A sheet-steel front grille is held to its cabinet by four magnets of 10 N each. It needs a finger pull at its top edge, which must also leave a USB socket behind it in reach.
- Datum: grille centre x = 0, outer face y = 0 (inward positive), floor z = 0.
- The grille is 1.2 mm thick. It has a cut-out 66.4 mm wide, from z = 450.8 up and open at the top, and three 3.5 mm holes at x = -24, 0 and 24, z = 445.
- USB-A socket: centre x = 0, z = 468, rim 18 x 9 mm, its front at y = 8. A plug must pass.
- Behind the grille there is room to y = 9, where a fascia reaches down to z = 461; below that edge it is open to y = 72, down to a filter cassette whose top is at z = 423. In front, keep within 10 mm.
- Load: 40 N straight forward from two or three fingers.
- Fixed for life; no loose screws near the fan.
- Yearly need: 2,000.

The pull is a U that frames the cut-out, open at the top so that fingers and a USB plug pass through. The opening is 62 mm wide and 29.5 mm deep. It is moulded in ABS, which is tough and can be heat-staked, so there are no screws.

A 2 mm sill lines the opening and runs 8 mm behind the grille's face. Fingers hook behind it and do not touch the cut sheet edge. From the sill's floor at z = 445 to the fascia's edge at z = 461 they have 16 mm, and a finger is some 12 to 15 mm thick at its last joint. An opening 21.5 mm deep would suit the brief's cut-out, but would leave them only 8 mm. The pull is therefore 44 mm tall, with its pegs at z = 437. The grille's designer is asked to move the three holes down 8 mm to z = 437, and to start the cut-out at z = 442.8 instead of 450.8. In front the pull stands only 4.5 mm proud, with a chamfered rim. It is hollow behind its 2 mm face, which keeps the walls even and avoids sink marks, except over the three pegs: they are thicker than the face and may show on it faintly.

Three pegs of about 3.1 mm pass the grille's holes and are melted into 5 mm heads. The fingers pull about 13.5 mm above the lower edge and the pegs sit 6.5 mm above it, so 40 N becomes 83 N, or 28 N a peg. Over 7.3 mm² that is under 4 MPa. The walls have 1 to 2 degrees of draft.

The model, in build123d:

```python
"""Pull. The origin is at x = 0, y = 0, z = 474.5 of the brief's datum; here y points up and z forward, out of the grille."""

from build123d import *

UP = Vector(0, 0, 1)
DOWN = -UP
CUT = Mode.SUBTRACT
LOW = (Align.CENTER, Align.CENTER, Align.MIN)
SKIN = 1.2
BEVEL = 8
PULL_W, PULL_H, PULL_BAR, PULL_OPEN, PULL_PROUD = 78, 44, 8, 29.5, 4.5  # the opening leaves 16 below the fascia for a finger
PULL_PEGS = [(x, -37.5) for x in (-24, 0, 24)]


def seat(at, way, x_dir=None):
    return Plane(at, x_dir=x_dir, z_dir=way).location


def rods(points, way, d, length, mode=Mode.ADD):
    with Locations(*[seat(p, way) for p in points]):
        Cylinder(d / 2, length, align=LOW, mode=mode)


staked = True

def u(half, deep, r, z=0):
    with BuildSketch(Plane.XY.offset(z)) as shape:
        Rectangle(2 * half, deep, align=(Align.CENTER, Align.MAX))
        fillet(shape.vertices().group_by(Axis.Y)[0], r)
    return shape.sketch

inner = PULL_W / 2 - PULL_BAR
with BuildPart() as pull:
    extrude(u(PULL_W / 2, PULL_H, 8), PULL_PROUD, taper=2)
    chamfer(pull.edges().group_by(Axis.Z)[-1], 1)
    extrude(Pos(0, -2) * u(PULL_W / 2 - 2, PULL_H - 4, 6), PULL_PROUD - 2, taper=2, mode=CUT)
    extrude(Pos(0, -1) * u(inner + 2, PULL_OPEN + 1, 9), PULL_PROUD - 1.5, taper=-2)
    extrude(u(inner + 2, PULL_OPEN + 2, 9), -BEVEL, taper=1)  # the sill covers the cut sheet edge; fingers hook behind it
    for reach in (PULL_PROUD, -BEVEL):
        extrude(Pos(0, 2) * u(inner, PULL_OPEN + 2, 7), reach, taper=-1, mode=CUT)
    with Locations(*[seat((x, y, PULL_PROUD - 2), DOWN) for x, y in PULL_PEGS]):
        Cone(1.57, 1.52 if staked else 1.47, PULL_PROUD - 2 + SKIN + (0 if staked else 3.3), align=LOW)
    if staked:
        rods([(x, y, -SKIN) for x, y in PULL_PEGS], DOWN, 5, 1.2)

result = pull.part
```
